An emergency stop button looks out of a rounded corner of a mobile robot, so that people reach it from two sides. We need the piece that holds it.

You mount on a flat upright plate, 68 mm wide, which has two M4 nuts one above the other, 40 mm apart. Take the point midway between them as datum. The button's seat is 81 mm sideways toward the corner and 14 mm behind the plate's face, at the same height. Its axis lies level and points 40 degrees away from the plate's normal, toward the corner.

It is a standard 22 mm button: hole 22.3, nut 29 across behind, panel up to 6 mm thick, of which a plastic cup takes 2. People hit it hard; allow 200 N along its axis with no lasting bend. Two per robot, 3,000 a year.

Two flat faces at 40 degrees to each other call for one strip with one bend. I use 3 mm S235, laser-cut, bent on the brake and zinc-plated; with the cup this makes a 5 mm panel, within the button's 6.

The mounting leg starts 14 mm beyond the screws and runs about 60 mm toward the corner. There the strip turns back by 40 degrees and carries the 22.3 mm hole about 25 mm past the bend, with 22 mm of metal beyond its centre. This keeps the button's nut off the bend.

The plate behind supports the leg for 34 mm from the datum; the rest stands free. A blow of 200 N acts there with a lever of about 46 mm, so 9.2 N m. The strip is 56 mm wide, which gives 9,200 / (56 x 3²/6) = 110 MPa, under half of what S235 yields at. The same width leaves 8 mm beyond each screw's centre.

The piece is symmetrical top to bottom, so one shape serves both corners.

The part in FreeCAD (millimetres):

```python
"""Stop bracket, drawn lying down: the origin is the datum on the plate's face, x runs toward the corner and z out of the plate."""

import math
import FreeCAD as App
import Part
from FreeCAD import Vector

CORNER_X, CORNER_Y = 330, 200
BUTTON_Y = 182
BUTTON_HOLE = 22.3
STOP_ANGLE = -40
STOP_R = 98
STOP_PITCH = 40
BRACKET_X = 419
BRACKET_T = 3
CLEAR = {3: 3.4, 4: 4.5, 5: 5.5, 6: 6.6, 8: 9, 10: 11}  # ISO 273 clearance holes


def polar(radius, angle, centre=(0, 0)):
    return (centre[0] + radius * math.cos(math.radians(angle)), centre[1] + radius * math.sin(math.radians(angle)))


def circle_of(diameter, count, start=0, centre=(0, 0)):
    return [polar(diameter / 2, start + k * 360 / count, centre) for k in range(count)]


def folded(path, angle, thickness, half_width):
    """Bent sheet that lies left of a path, which turns down by angle at its middle point. The inside radius is one thickness."""
    start, corner, end = path
    square = 90 + angle
    centre = (corner[0] - thickness * math.tan(math.radians(-angle / 2)), corner[1] - thickness)

    def point(p):
        return Vector(p[0], -half_width, p[1])

    near = [point(polar(thickness, a, centre)) for a in (90, 90 + angle / 2, square)]
    far = [point(polar(2 * thickness, a, centre)) for a in (square, 90 + angle / 2, 90)]
    near_start, near_end = point(start), point(end)
    far_start, far_end = point((start[0], start[1] + thickness)), point(polar(thickness, square, end))
    section = Part.Wire([
        Part.LineSegment(near_start, near[0]).toShape(),
        Part.Arc(*near).toShape(),
        Part.LineSegment(near[2], near_end).toShape(),
        Part.LineSegment(near_end, far_end).toShape(),
        Part.LineSegment(far_end, far[0]).toShape(),
        Part.Arc(*far).toShape(),
        Part.LineSegment(far[2], far_start).toShape(),
        Part.LineSegment(far_start, near_start).toShape(),
    ])
    return Part.Face(section).extrude(Vector(0, 2 * half_width, 0))


STOP_EYE = polar(STOP_R - BRACKET_T, 90 + STOP_ANGLE, (CORNER_Y - BUTTON_Y, CORNER_X - BRACKET_X))
STOP_PATH = [(-14, 0), (STOP_EYE[0] - STOP_EYE[1] / math.tan(math.radians(STOP_ANGLE)), 0), polar(22, STOP_ANGLE, STOP_EYE)]
STOP_FEET = circle_of(STOP_PITCH, 2, 90)

bracket = folded(STOP_PATH, STOP_ANGLE, BRACKET_T, STOP_PITCH / 2 + 8)
for x, y in STOP_FEET:
    bracket = bracket.cut(Part.makeCylinder(CLEAR[4] / 2, BRACKET_T, Vector(x, y, 0)))
run, rise = polar(1, STOP_ANGLE + 90)
bracket = bracket.cut(Part.makeCylinder(BUTTON_HOLE / 2, BRACKET_T, Vector(STOP_EYE[0], 0, STOP_EYE[1]), Vector(run, 0, rise)))

result = bracket
Part.show(result)
```
